Two pasta rollers need bearings at the end where their gears sit. This part holds those bearings beyond the gears. Coordinates in mm, from the frame's centre.

- Bearings: pressed bushes, 10.06 mm outside and 3.2 mm long, at (1.5, 13.85) and (1.5, -7.5). Their distance sets the thickness of the dough.
- Supports: two pillars, 8 mm hexagons with spigots 5 mm in diameter and 1.8 mm long, at (13.5, 27) and (-15, -30). Screws with a sheet cover clamp the part onto them; the spigots must not touch the cover.
- It also carries an index pin with a 3 mm tail at (1.5, -25), and a pointer with a tenon 2 mm (x) by 6 mm at (-22.5, -7.5).
- Loads: up to 750 N in its plane at each bearing.
- Room: x within ±26.8; the cover's sloping walls keep y between 0.466x - 37.8 and 0.466x + 37.8.
- Inside a closed cover, near grease, never wet.
- 30,000 a year.

The main loads lie in the part's own plane, so a flat plate is enough. I take 2 mm structural steel S355: 750 N on a 10 x 2 mm seat is 37.5 MPa. The part is hidden and stays dry, so zinc plating protects it and stainless would add only cost.

Both bearing seats are in this one plate. The pillar holes are 5.2 mm, so the plate can shift by 0.1 mm on the spigots, but both rollers then shift together and the distance between them stays.

The 2 mm thickness also leaves the 1.8 mm spigots 0.2 mm below the face, so the screws clamp the plate and not the spigots.

The outline is a four-sided plate with 7 mm corners, drawn round the holes. At least 3.5 mm of metal stays round every round hole, and 2.4 mm beside the lightly loaded pointer slot.

Holes are pierced and the outline blanked. The bearing seats are then reamed to 10.0 mm, because a punched wall is too rough and tapered for a press fit.

The part in CadQuery (millimetres):

```python
"""Brace."""

from math import cos, radians, sin
import cadquery as cq

POSTS = [(13.5, 27), (-15, -30)]  # pillars and cover screws
ROLLER_D = 19.9
KNOB_AXIS = (1.5, -7.5)
MEAN_GAP = 1.45
DRIVE_AXIS = (KNOB_AXIS[0], KNOB_AXIS[1] + ROLLER_D + MEAN_GAP)
JOURNAL_D = 7
BUSH_WALL = 1.5
SPIGOT_D = 5
SPIGOT_PLAY = 0.2
BRACE_T, BRACE_R = 2, 7
BRACE_CORNERS = [(22, 42), (-26, 8), (-26, -41), (11, -33)]
POINTER_T = 2
POINTER_R = 24
TENON_W = 6
INDEX_R = 17.5
INDEX_ANGLE = 270
TAIL_D = 3


def polar(radius, angle, about=(0, 0)):
    return about[0] + radius * cos(radians(angle)), about[1] + radius * sin(radians(angle))


INDEX_AT = polar(INDEX_R, INDEX_ANGLE, KNOB_AXIS)
POINTER_AT = polar(POINTER_R, 180, KNOB_AXIS)
TENON_HOLE = (POINTER_T + 0.2, TENON_W + 0.2)

result = (
    cq.Workplane("XY")
    .polyline(BRACE_CORNERS)
    .close()
    .extrude(BRACE_T)
    .edges("|Z")
    .fillet(BRACE_R)
    .faces(">Z")
    .workplane(origin=(0, 0, 0))
    .pushPoints(POSTS)
    .hole(SPIGOT_D + SPIGOT_PLAY)
    .pushPoints([INDEX_AT])
    .hole(TAIL_D + 0.1)
    .pushPoints([DRIVE_AXIS, KNOB_AXIS])
    .hole(JOURNAL_D + 2 * BUSH_WALL)
    .pushPoints([POINTER_AT])
    .rect(*TENON_HOLE)
    .cutThruAll()
)
```
